A 10 mm bore air cylinder needs its rear end closed and fed with air at up to 0.686 MPa, proved at 1.05 MPa. The cover enters a tube of 10 mm bore and 11 mm outside, whose last 1.1 mm is rolled in by 0.3 mm; 4.8 mm inside the tube's end the piston's 1 mm thick buffer, 9 mm across, lands with up to 320 N, with a 6.2 mm hub 0.7 mm beyond it and a 4 mm pin head 0.3 mm beyond that. An M5 port must face the same way as the one on the front cover, which has flats 12 mm apart, and takes fittings that enter 3.5 mm and seal on a flat; the gasket is an 8 × 1 O-ring, there is room for 16 mm across and 15 mm behind the tube, and 20,000 are made a year.

I use the same 12 mm flats as the front cover, so that both lie on one flat fixture and the ports line up. A sawn slug of 6061-T6 hexagon is turned from both ends, drilled and anodised.

The port sits in the middle of a 10 mm hexagon, 2.5 mm from its thread to either end. It is blind, with 4.8 mm of thread and 2.4 mm of run-out. A 1.5 mm duct enters that run-out, clear of the thread. A 4.2 mm well is drilled first from the piston's side, so the thin drill has only about 3.5 mm left to go.

The 9.96 mm spigot slips into the tube. A groove at its root takes the rolled end, and the gasket groove has an 8.4 mm root for a 20% squeeze. The 6.6 mm recess is 1.8 mm deep, so hub and pin head stay clear and only the buffer lands.

The model, in FreeCAD:

```python
"""Rear cover. Origin on the rear face; the spigot points to +Z."""

import FreeCAD as App
import Part
from FreeCAD import Vector
from math import cos, sin, radians, tan

BORE = 10
OVERTRAVEL = 0.4  # covers the scatter of bumpers, spigots, piston and tube, so that no stroke is short
HEX_AF = 12
HEX_CORNERS = HEX_AF / cos(radians(30))
HEX_FACE_D = 11.6
HEX_CHAMFER_ANGLE = 30
HEX_CHAMFER = (HEX_CORNERS - HEX_FACE_D) / 2 * tan(radians(HEX_CHAMFER_ANGLE))
SPIGOT_D = BORE - 0.04  # slip fit in the tube
SPIGOT_L = 5 - OVERTRAVEL / 2
SPIGOT_LEAD_D, SPIGOT_LEAD_L = 9.5, 0.5
GASKET_ROOT_D = 8.4  # stretches it a little, so that it lies centred, and squeezes it by a fifth
GASKET_AT, GASKET_GROOVE = 2.8, 1.5  # its middle, from the hexagon
RECESS_D, RECESS_L = 6.6, 1.8  # deeper than the piston's hub is long, so that only the bumper lands
LEAD = 0.3  # lead-in of bores and shaft ends
EDGE = 0.1  # broken edge that rubber passes
DRILL_ANGLE = 140
PORT_D, PORT_PITCH = 5, 0.8
PORT_DRILL = PORT_D - PORT_PITCH
PORT_SINK_D = 5.3
PORT_RUN_OUT = 3 * PORT_PITCH  # drilled beyond the thread
REAR_L = 10
REAR_PORT_AT = 5  # from the rear face
REAR_THREAD_L = 6 * PORT_PITCH
WELL_D, WELL_L = 4.2, 5.5  # central hole that faces the piston
DUCT_D = 1.5  # from the well into the port, under its thread
CRIMP_DEPTH, CRIMP_LAND, CRIMP_RAMP = 0.3, 0.8, 0.3
CRIMP_L = CRIMP_LAND + CRIMP_RAMP
CRIMP_ROOT_D = BORE - 2 * CRIMP_DEPTH


def half_section(*corners):
    """Face to revolve about Z, from corners given as (diameter, z)."""
    points = [Vector(d / 2, 0, z) for d, z in corners]
    return Part.Face(Part.makePolygon(points + points[:1]))


def revolve(face):
    """Full turn about Z."""
    return face.revolve(Vector(0, 0, 0), Vector(0, 0, 1), 360)


def groove(root_d, rim_d, middle, width):
    """Half section of an outside groove with both rims broken."""
    side = [(root_d, width / 2), (rim_d - 2 * EDGE, width / 2), (rim_d + 2 * EDGE, width / 2 + 2 * EDGE)]
    return half_section(*[(d, middle - z) for d, z in side], *[(d, middle + z) for d, z in reversed(side)])


def drill_point(d):
    """Height of a drill's cone."""
    return d / 2 / tan(radians(DRILL_ANGLE / 2))


def drilling(d, depth):
    """A blind hole from z = 0 downward that ends in the drill's cone."""
    return revolve(half_section((0, 0), (0, -depth - drill_point(d)), (d, -depth), (d, 0)))


def cover_body(length, port_at, thread_l, hole_d):
    """What both covers share: the hexagon from z = 0, the spigot beyond it, and the port toward +Y."""
    end = length + SPIGOT_L
    corners = [Vector(HEX_CORNERS / 2 * cos(radians(a)), HEX_CORNERS / 2 * sin(radians(a)), 0) for a in range(0, 360, 60)]
    cover = Part.Face(Part.makePolygon(corners + corners[:1])).extrude(Vector(0, 0, length))
    # Corners chamfered at both ends
    past_d = 2 * HEX_CORNERS - HEX_FACE_D
    for z, inward in ((0, 1), (length, -1)):
        cover = cover.cut(revolve(half_section((HEX_FACE_D, z), (past_d, z), (past_d, z + inward * 2 * HEX_CHAMFER))))
    # Spigot with its crimp groove and lead-in
    spigot = revolve(half_section((0, length), (CRIMP_ROOT_D, length), (CRIMP_ROOT_D, length + CRIMP_LAND), (SPIGOT_D, length + CRIMP_L),
                                  (SPIGOT_D, end - SPIGOT_LEAD_L), (SPIGOT_LEAD_D, end), (0, end)))
    cover = cover.fuse(spigot).removeSplitter()
    # Gasket groove
    cover = cover.cut(revolve(groove(GASKET_ROOT_D, SPIGOT_D, length + GASKET_AT, GASKET_GROOVE)))
    # Hub recess, with the lead-in of the central hole
    floor = end - RECESS_L
    recess = revolve(half_section((0, end), (RECESS_D + 2 * EDGE, end), (RECESS_D, end - EDGE), (RECESS_D, floor), (hole_d + 2 * LEAD, floor),
                                  (hole_d, floor - 2 * LEAD), (0, floor - 2 * LEAD)))
    cover = cover.cut(recess)
    # Port
    thread = revolve(half_section((0, 0), (PORT_SINK_D, 0), (PORT_D, -(PORT_SINK_D - PORT_D) / 2), (PORT_D, -thread_l), (0, -thread_l)))
    port = App.Placement(Vector(0, HEX_AF / 2, port_at), App.Rotation(Vector(1, 0, 0), -90))
    for hole in (drilling(PORT_DRILL, thread_l + PORT_RUN_OUT), thread):
        cover = cover.cut(hole.transformed(port.toMatrix()))
    return cover


end = REAR_L + SPIGOT_L
cover = cover_body(REAR_L, REAR_PORT_AT, REAR_THREAD_L, WELL_D)
cover = cover.cut(drilling(WELL_D, WELL_L).translated(Vector(0, 0, end)))
cover = cover.cut(drilling(DUCT_D, end - REAR_PORT_AT).translated(Vector(0, 0, end)))

result = cover.removeSplitter()
Part.show(result)
```
